Design the column that carries a tool-grinding head on its base, with a swivel joint below and a tilt joint above. Heights are from the swivel face.

- **Base:** 78 mm seat, spigot 29.95 mm × 8 high. An M12 bolt stands 36 mm up; its washer is 24 × 2.5 mm, its nut 10.8 mm high and tightened to 17 kN by spanner from the front.
- **Head:** tilt axis horizontal at 97 mm; tilt face in the plane of the swivel axis. Spigot 29.95 × 20 mm, threaded M12 from its end. A clamp lever with a 45 mm stud and 2.5 mm washer enters from behind and pulls 6.5 kN.
- **Tilt scale:** bore 56, outside 66, length 9.3 mm, flush with the head's boss.
- **Swivel pointer:** curved to 88 mm, at the front; two 2 mm drive rivets 12.6 mm apart, 5 mm up.

The chuck swings over the foot, whose rim must stay below 18 mm. Thrust is 100 N at 97 mm height, 37 mm forward; cranking puts 6.3 N m on the tilt joint, and the chuck key 20 N m when it points along the tilt axis. Dusty; 500 yearly.

Two clamped joints at right angles need a stiff body with a foot, an upright and a boss. Sand-cast iron gives that shape in one piece, and 500 a year pays for the pattern. The seats are machined.

The foot is 88 mm across to suit the pointer. Between spigot bore and nut pad it keeps 10.5 mm of iron. Under the washer, 17 kN shears π × 24 × 10.5 = 790 mm², or 21 MPa. Pad, washer and nut reach 32.8 mm, within the bolt's 36.

A niche 54 mm wide, reaching 59 mm above the swivel face, opens the upright to the front. Its back is 21 mm from the bolt axis, so a spanner fits round the nut, which can also be lifted off.

The boss is 42 mm deep, which leaves the lever's stud 20.5 mm of thread in the head. Its tilt face is relieved by 0.5 mm inside 46 mm, so it grips at the rim: 6.5 kN × 0.15 × 25.5 mm = 25 N m, against 6.3 from the crank and 20 from the chuck key, which it holds with a margin of only 1.2. The upright's front slopes 1.5° to each side for draft.

CAD program (FreeCAD, mm):

```python
"""Column."""

from math import cos, degrees, pi, radians, sin, tan

import FreeCAD as App
import Part
from FreeCAD import Vector

HEIGHT = 125  # spindle axis above the table; x = 0 is the tilt axis
PLAY = 0.05
DRAFT, LEAD_IN = 1.5, 0.6
BASE_H = 28
SPIGOT_D, BASE_SPIGOT_L, TILT_SPIGOT_L = 30, 8, 20
TILT_RELIEF = (46, 0.5)  # the tilt faces grip at their rim
BASE_RING, TILT_RING = (88, 78, 12), (66, 56, 9.5)
RIVET_PITCH = 12.6
RIVET_HOLE = 1.9
RIVET_L = 5
RIVET_Z = 5
FOOT_D, FOOT_RIM, FOOT_CROWN, PAD_D, PAD_Z = BASE_RING[0], 17.5, 19, 26, 19.5
TILT_Z, BOSS_D, BOSS_BACK, DOME_BACK, CLAMP_HOLE = HEIGHT - BASE_H, TILT_RING[0], 36.5, 42, 13
UPRIGHT = [(16.5, 40.5, 42), (26, 36, 39), (55, 32, 36.5), (TILT_Z, 30, 35)]  # height, half width, back
UPRIGHT_FRONT, NICHE_R, NICHE_BACK, NICHE_W, NICHE_TOP = 10.5, 40, 21, 54, 59


def polar(r, angle, z):
    return Vector(r * cos(radians(angle)), r * sin(radians(angle)), z)


def rod(d, z0, z1):
    return Part.makeCylinder(d / 2, abs(z1 - z0), Vector(0, 0, min(z0, z1)))


def spun(*corners):
    """Revolves an outline of (diameter, z) corners about z."""
    points = [Vector(d / 2, 0, z) for d, z in corners]
    outline = Part.Face(Part.makePolygon(points + points[:1]))
    return outline.revolve(Vector(0, 0, 0), Vector(0, 0, 1), 360)


def mouth(d, z):
    """The lead-in of a bore that runs up along z from this height."""
    return Part.makeCone(d / 2 + LEAD_IN, d / 2, LEAD_IN, Vector(0, 0, z))


def rims(shape, d, z):
    """The shape's edges that lie on this (diameter, z) circle about z."""
    start = Vector(d / 2, 0, z)
    return [e for e in shape.Edges
            if len(e.Vertexes) == 1 and (e.Vertexes[0].Point - start).Length < 1e-4]


def rivet_holes(d, middle):
    """The two rivet holes of a pointer on a round face about z: the pointer looks along the middle angle."""
    holes = []
    for side in (-1, 1):
        angle = middle + side * degrees(RIVET_PITCH / d)
        holes.append(Part.makeCylinder(RIVET_HOLE / 2, RIVET_L + 1,
                                       polar(d / 2 - RIVET_L, angle, RIVET_Z), polar(1, angle, 0)))
    return holes


SWIVEL_POINTER = -90  # on the column's foot
# on the column, z runs back from the tilt face
BOSS_AXIS = App.Placement(Vector(0, 0, TILT_Z), App.Rotation(Vector(1, 0, 0), -90)).toMatrix()


def niche():
    """The hollow in the upright that clears the swivel nut."""
    arch = Part.makeBox(NICHE_W, 2 * NICHE_R, NICHE_TOP, Vector(-NICHE_W / 2, -NICHE_R, 0))
    corners = [e for e in arch.Edges
               if e.CenterOfMass.z > NICHE_TOP - 1 and abs(e.CenterOfMass.x) > 1]
    arch = arch.makeFillet(NICHE_W / 2 - 5, corners)
    return arch.common(rod(2 * NICHE_R, 0, NICHE_TOP).translated(Vector(0, NICHE_BACK - NICHE_R, 0)))


def column_casting():
    boss = spun((0, TILT_RING[2]), (BOSS_D, TILT_RING[2]), (BOSS_D, BOSS_BACK), (PAD_D - 2, DOME_BACK), (0, DOME_BACK))
    boss = boss.makeFillet(2, rims(boss, BOSS_D, BOSS_BACK))

    sections = []
    for z, half, back in UPRIGHT:
        side = UPRIGHT_FRONT + half * tan(radians(DRAFT))
        front = Part.makePolygon([Vector(-half, side, z), Vector(0, UPRIGHT_FRONT, z), Vector(half, side, z)])
        ellipse = Part.Ellipse(Vector(0, side, z), half, back - side)
        sections.append(Part.Wire(front.Edges + [Part.ArcOfEllipse(ellipse, 0, pi).toShape()]))
    upright = Part.makeLoft(sections, True, False, False, 8)
    upright = upright.cut(niche())

    casting = spun((0, 0), (FOOT_D, 0), (FOOT_D, FOOT_RIM), (0, FOOT_CROWN))
    casting = casting.makeFillet(2, rims(casting, FOOT_D, FOOT_RIM))
    casting = casting.multiFuse([upright, boss.transformed(BOSS_AXIS)]).removeSplitter()
    for z in (FOOT_CROWN, NICHE_TOP):
        point = Part.Vertex(0, NICHE_BACK, z)
        edges = [e for e in casting.Edges if not e.Degenerated]
        casting = casting.makeFillet(2, [min(edges, key=lambda e: e.distToShape(point)[0])])
    return casting


column = column_casting()
column = column.fuse(rod(PAD_D, FOOT_RIM, PAD_Z))
column = column.fuse(rod(TILT_RING[1] - PLAY, 0, TILT_RING[2]).transformed(BOSS_AXIS)).removeSplitter()

base_bores = [
    rod(SPIGOT_D, 0, BASE_SPIGOT_L + 1),
    mouth(SPIGOT_D, 0),
    rod(CLAMP_HOLE, 0, PAD_Z),
]
tilt_bores = [
    rod(TILT_RELIEF[0], 0, TILT_RELIEF[1]),
    rod(SPIGOT_D, 0, TILT_SPIGOT_L + 1),
    mouth(SPIGOT_D, TILT_RELIEF[1]),
    rod(CLAMP_HOLE, 0, DOME_BACK),
]
for tool in base_bores + [b.transformed(BOSS_AXIS) for b in tilt_bores] + rivet_holes(FOOT_D, SWIVEL_POINTER):
    column = column.cut(tool)

result = column
Part.show(result)
```
